Inside the robot's bumper a flat moving piece carries the soft front band and works two stop switches. x is forward from the drive axle, y from the centreline, z from the floor.

It rests on the feet of 14 fixed spacers at z 43, with 16 mm free above, but only 10 mm under three screw heads at x 173, y 0 and x 147, y ±150. The feet are 10 mm round; over them the spacers are 7 mm round. They stand on a 470 mm radius about x -270, spaced 4.55° and symmetrical about y 0. They must guide it and stop it after 12 mm of rearward travel. A hit at one end only must still move it, and a kick of 300 N on the band must not break it.

The band, 504 mm wide, is glued on along its back and lies between radii 482 and 507 about the same centre. Switch plungers touch at x 172, y ±95; two springs push at x 158, y ±148. Both act at z 46. The springs are 8.4 mm inside and push up to 12 N each. Ten a year.

Springs and plungers act 3 mm above the feet, so a 6 mm sheet takes them at its mid-height and isn't tilted. The springs push with only 24 N in all. The kick is the hardest load: if one slot end takes all 300 N on 7 x 6 mm, that is 7 MPa, and ABS yields at about 40. So I have it routed from black ABS sheet, with a 2 mm cutter beside the tongues. It must not be laser-cut: ABS melts at the edges and gives off hydrogen cyanide.

It is an arc from radius 452 to 495, cut off straight at x 129 behind. The outer 13 mm go into the band for the glue.

Fourteen slots, 19 mm long, run over the 7 mm spacers and give the 12 mm of travel; their ends are the stops. Only the two middle slots guide closely, at 7.8 mm wide. The others are 8.8 mm, so a blow at one end can skew the piece without jamming it.

Flat faces at x 172 meet the plungers. At each spring a flat seat has a tongue 5 mm wide; its diagonal is 7.8 mm, so it fits inside the coil and holds it in place.

The model, in CadQuery:

```python
"""Bumper slider. The two middle slots guide it; the wider ones let it skew when it is struck at one end. x and y are the robot's; z = 0 is the underside, 43 above the floor."""

from math import cos, radians, sin, sqrt
import cadquery as cq

sides = (-1, 1)  # right, left
bumper_w = 500
bumper_travel = 12
arc_x = -270
screw_arc = 470
slider_arc = (452, 495)
spacer_count, spacer_step = 14, 4.55
spacers = [(arc_x + screw_arc * cos(a), screw_arc * sin(a)) for a in (radians((k - (spacer_count - 1) / 2) * spacer_step) for k in range(spacer_count))]
spacer_d = 7
slider_t = 6
slider_rear = 129
guide_play = 0.8
float_play = 1.8
band_w = bumper_w + 4
spring_y = 148
spring_x = (132, 158)
spring_d = 10
limit_y = 95
limit_pad_x = 172

rear_y = sqrt(slider_arc[0] ** 2 - (slider_rear - arc_x) ** 2)  # where the inner arc meets the rear
end_x = arc_x + sqrt(slider_arc[1] ** 2 - (band_w / 2) ** 2)  # where the outer arc meets the ends

slider = (
    cq.Workplane("XY")
    .moveTo(slider_rear, -rear_y)
    .lineTo(slider_rear, -band_w / 2)
    .lineTo(end_x, -band_w / 2)
    .threePointArc((arc_x + slider_arc[1], 0), (end_x, band_w / 2))
    .lineTo(slider_rear, band_w / 2)
    .lineTo(slider_rear, rear_y)
    .threePointArc((arc_x + slider_arc[0], 0), (slider_rear, -rear_y))
    .close()
    .extrude(slider_t)
)

for s in sides:
    # faces for the switches
    limit = cq.Workplane("XY", origin=(limit_pad_x, s * limit_y, 0))
    slider = slider.cut(limit.center(-10, 0).rect(20, 16).extrude(slider_t))
    slider = slider.union(limit.center(3, 0).rect(6, 16).extrude(slider_t))

    # seats and tongues for the springs
    spring = cq.Workplane("XY", origin=(spring_x[1], s * spring_y, 0))
    slider = slider.cut(spring.center(-10, 0).rect(20, spring_d + 4).extrude(slider_t))
    slider = slider.union(spring.center(3, 0).rect(6, spring_d + 4).extrude(slider_t))
    slider = slider.union(spring.center(-5, 0).rect(10, 5).extrude(slider_t))

for k, (x, y) in enumerate(spacers):
    width = spacer_d + (guide_play if k in (spacer_count // 2 - 1, spacer_count // 2) else float_play)
    slot = (
        cq.Workplane("XY")
        .center(x + bumper_travel / 2, y)
        .slot2D(spacer_d + bumper_travel, width)
        .extrude(slider_t)
    )
    slider = slider.cut(slot)

result = slider
```
